The front bumper of a 100 kg patrol robot stands ahead of a sloping skin. Design the piece that carries its right-hand end. 200 are needed a year.

Datum: the lower of two M6 bolts that come through the skin into the frame.

- The skin slopes at 45° and leans forward as it rises. The second bolt is 18 mm higher and 18 mm further forward.
- The bumper beam's flat, upright back lies 94 mm ahead of the datum. It reaches from 35 mm below the datum to 31 mm above it.
- Two M6 screws come through the beam from the front, 11 mm below the datum and 39 and 63 mm outboard of it. Nobody can hold a nut behind them.
- The robot may push against a wall with 700 N at this end alone.
- It is also lifted here, with 230 N.
- The piece is in full view, in rain and road dirt.

The bolts sit on a slope and the screws on an upright face further out, so one upright web with a flange at each end joins them. The inner flange turns inboard and lies on the skin. The front one turns outboard behind the beam.

It is one laser-cut blank of 3.04 mm S235, folded twice, tumbled and powder coated. Steel suits a piece that gets knocked, because it bends before it cracks.

A push is carried where the beam's back bears on the flange beside the fold, and runs straight along the web. Lifting bends the web on edge, where it is at least 42 mm deep: 230 × 105 / (3.04 × 42² / 6) = 27 MPa.

The front flange has 8.7 mm holes for clinch nuts, so the beam is screwed on from the front alone. The skin flange has plain 6.6 mm holes. Exposed corners are rounded 3 to 5 mm.

The part in CadQuery (millimetres):

```python
"""Right bumper bracket. The datum, where the lower bolt meets the skin's outside, lies at (-181, -440, 160). Ahead is -y, up is +z and outboard is -x."""

from math import sqrt
import cadquery as cq
from cadquery.selectors import NearestToPointSelector as Near

PLATE_T = 3.04
BEND_R = {PLATE_T: 4}
CLEAR = {6: 6.6}  # ISO 273 medium
CLINCH_HOLE = {6: 8.7}
HALF_L = 500
CREASE_Z = 220
PAN_BOLT_X, PAN_BOLT_Z = 181, (178, 160)
BUMPER_BACK = -534
BUMPER_Z = 149
BRACKET_X, BUMPER_BOLT_X = 199, (220, 244)


def chin_y(z):
    return -(HALF_L - CREASE_Z + z)


side = -1

upper_z, lower_z = PAN_BOLT_Z[0] + 16, PAN_BOLT_Z[1] - 14
upper_y, lower_y = chin_y(upper_z), chin_y(lower_z)
x, inner, outer = side * BRACKET_X, side * (PAN_BOLT_X - 12), side * (BUMPER_BOLT_X[1] + 12)
back, z0, z1 = BUMPER_BACK + PLATE_T, BUMPER_Z - 16, BUMPER_Z + 26
web_back = x + PLATE_T
r = BEND_R[PLATE_T]

# Upright web
foot_y = lower_y - lower_z + z0
web = (
    cq.Workplane("YZ", origin=(x, 0, 0))
    .polyline([
        (upper_y, upper_z),
        (lower_y, lower_z),
        (foot_y, z0),
        (BUMPER_BACK, z0),
        (BUMPER_BACK, z1),
        (back + 14, z1),
        (upper_y - 10, upper_z - 10),
    ])
    .close()
    .extrude(PLATE_T)
)
web_mid = x + PLATE_T / 2
web = web.edges(Near((web_mid, foot_y, z0)) + Near((web_mid, back + 14, z1))).fillet(5)
web = web.edges(Near((web_mid, upper_y - 10, upper_z - 10))).fillet(3)

# Flange under the sloping chin, measured along the slope from the lower bolt
chin = cq.Plane(origin=(0, chin_y(PAN_BOLT_Z[1]), PAN_BOLT_Z[1]), xDir=(1, 0, 0), normal=(0, -1, -1))
mid_z = (upper_z + lower_z) / 2
chin_flange = (
    cq.Workplane(chin)
    .moveTo((x + inner) / 2, (mid_z - PAN_BOLT_Z[1]) * sqrt(2))
    .rect(inner - x, (upper_z - lower_z) * sqrt(2))
    .pushPoints([(side * PAN_BOLT_X, (z - PAN_BOLT_Z[1]) * sqrt(2)) for z in PAN_BOLT_Z])
    .circle(CLEAR[6] / 2)
    .extrude(PLATE_T)
    .edges("|(0,1,1) and >X")
    .fillet(4)
)

# Flange on the bumper
bumper_flange = (
    cq.Workplane("XZ", origin=(0, BUMPER_BACK, 0))
    .moveTo((outer + web_back) / 2, (z0 + z1) / 2)
    .rect(web_back - outer, z1 - z0)
    .pushPoints([(side * u, BUMPER_Z) for u in BUMPER_BOLT_X])
    .circle(CLINCH_HOLE[6] / 2)
    .extrude(-PLATE_T)
    .edges("|Y and <X")
    .fillet(4)
)

# Bends, inside and outside
inset = PLATE_T / sqrt(2)
result = (
    web.union(chin_flange)
    .union(bumper_flange)
    .edges(Near((web_back, chin_y(mid_z) - inset, mid_z - inset)) + Near((x, back, (z0 + z1) / 2)))
    .fillet(r)
    .edges(Near((x, chin_y(mid_z), mid_z)) + Near((web_back, BUMPER_BACK, (z0 + z1) / 2)))
    .fillet(r + PLATE_T)
)
```
